Rear wall of a laser cutter's base; most services enter through it. Datum: middle of the bottom edge of the outer face; places are (across, up), with across positive to the right as seen from the cutter's front.

- Outline: 2000 wide above 250, 1950 below 185, sloping between. An upper cabinet rests on its top at 380 and is fixed by M6 at 0 and ±600, 17 behind the wall.
- Two exhaust ducts, 150 outside, at (±130, 185)
- Two 4 kg laser supplies, 314 x 190 over their ears, go in from behind at (±425, 140). Each hangs on a removable plate with M4 screws at 356 x 180.
- Two 120 mm fans at (±700, 145), screws 105 square
- Mains gland M20 at (900, 75), 22 mm switch at (830, 75), M14 air unions at (890, 185) and (930, 185), M5 earth stud at (900, 130)
- 300 needed yearly

Nearly everything here is a hole, so the part is a laser-cut sheet of 2 mm DC01 with a single bend. The bend turns a 30 mm flange outward at the top. The upper cabinet sits on it, and its three M6 screws can be driven from below, outside the base.

The duct holes are 150.4, enough to slide the ducts in and weld them. The supply openings are 330 x 204, which leaves 8 and 7 mm a side round a supply. Self-clinching M4 nuts take the plates' screws, since 2 mm of sheet holds too little thread. The earth stud is clinched too, and its place is masked from the powder.

Each fan blows through nine slots, 6.5 wide, cut in the same sheet, so it needs no separate grille.

The model, in CadQuery:

```python
"""Rear apron, drawn in its place in the cutter: x to the right, y rearward, z up.

The origin is on the floor, under the middle of the cutter's front; the brief's datum lies at (0, 1200, 255).
"""

import cadquery as cq

SIDES = (-1, 1)
CLEAR = {3: 3.4, 4: 4.5, 5: 5.5, 6: 6.6, 8: 9, 16: 17.5}  # ISO 273 clearance holes
CLINCH = {3: (4.2, 6.3, 1.5), 4: (5.4, 7.9, 2), 5: (6.4, 8.7, 2), 6: (8.7, 11, 4)}  # self-clinching nuts: shank, body, height
SHEET = 2
WELD_GAP = 0.2
HALF_W, BASE_D, DEPTH = 1000, 1200, 1420
BASE_Z = 255
WAIST_LOW = 440
WAIST_HIGH = 505
SEAM_Z = 635
INSET = 25
FLANGE = 30
INNER_Y = BASE_D - SHEET
SEAM_Y, SEAM_REAR_X = BASE_D + 17, (-600, 0, 600)
DUCT_D = 150
DUCT_X = 130
DUCT_Z = 440
BUTTON_D = 22
BARB_D = 14
FAN_HOLES = 105
FAN_X = 700
FAN_Z = 400
GLAND_D, MAINS_AT, SWITCH_AT, AIR_IN_X, AIR_IN_Z = 20, (900, 330), (830, 330), (890, 930), 440
SUPPLY_X, SUPPLY_Z = 425, 395  # each hangs in the rear apron, on the side of its tube's anode
SUPPLY_OPENING = (330, 204)
SUPPLY_SCREWS = (356, 180)


def corners(w, h=None, x=0, y=0):
    return [(x + u * w / 2, y + v * (h or w) / 2) for u, v in ((-1, -1), (1, -1), (1, 1), (-1, 1))]


def both_sides(half):
    """An outline from its right half."""
    return half + [(-u, v) for u, v in reversed(half)]


EARTH_STUD = (MAINS_AT[0], 385)

WAIST = [(0, SEAM_Z), (0, WAIST_HIGH), (INSET, WAIST_LOW), (INSET, BASE_Z)]  # inward from the outer face, and height
WAIST_OUTLINE = both_sides([(HALF_W - u, z) for u, z in WAIST])

# A bend's inside radius is one thickness
apron = (
    cq.Workplane("YZ")
    .moveTo(BASE_D, BASE_Z)
    .lineTo(BASE_D, SEAM_Z - 2 * SHEET)
    .tangentArcPoint((BASE_D + SHEET, SEAM_Z - SHEET), relative=False)
    .lineTo(BASE_D + FLANGE, SEAM_Z - SHEET)
    .lineTo(BASE_D + FLANGE, SEAM_Z)
    .lineTo(BASE_D + SHEET, SEAM_Z)
    .tangentArcPoint((INNER_Y, SEAM_Z - 2 * SHEET), relative=False)
    .lineTo(INNER_Y, BASE_Z)
    .close()
    .extrude(HALF_W, both=True)
)
waist = (
    cq.Workplane("XZ", origin=(0, DEPTH, 0))
    .polyline(WAIST_OUTLINE)
    .close()
    .extrude(DEPTH - INNER_Y + 1)
)
apron = apron.intersect(waist)

rear = cq.Workplane("XZ", origin=(0, BASE_D, 0))


def holes(points, d):
    """Round cutters through the upright sheet, at (x, z)."""
    return rear.pushPoints(points).circle(d / 2).extrude(SHEET)


apron = (
    apron
    .cut(holes([(s * DUCT_X, DUCT_Z) for s in SIDES], DUCT_D + 2 * WELD_GAP))
    .cut(holes([p for s in SIDES for p in corners(FAN_HOLES, FAN_HOLES, s * FAN_X, FAN_Z)], 6))
    .cut(
        cq.Workplane("XY", origin=(0, 0, SEAM_Z))
        .pushPoints([(x, SEAM_Y) for x in SEAM_REAR_X])
        .circle(CLEAR[6] / 2)
        .extrude(-SHEET)
    )
    .cut(holes([MAINS_AT], GLAND_D + 0.5))
    .cut(holes([p for s in SIDES for p in corners(*SUPPLY_SCREWS, s * SUPPLY_X, SUPPLY_Z)], CLINCH[4][0]))
    .cut(holes([EARTH_STUD], 5))
    .cut(
        rear.pushPoints([(s * SUPPLY_X, SUPPLY_Z) for s in SIDES])
        .rect(*SUPPLY_OPENING)
        .extrude(SHEET)
        .edges("|Y")
        .fillet(5)
    )
    .cut(holes([SWITCH_AT], BUTTON_D + 0.5))
    .cut(holes([(x, AIR_IN_Z) for x in AIR_IN_X], BARB_D + 0.5))
    .cut(
        cq.Workplane("XZ", origin=(0, BASE_D, FAN_Z))
        .rarray(2 * FAN_X, 11, 2, 9)
        .slot2D(92, 6.5)
        .extrude(SHEET)
    )
)

result = apron
```
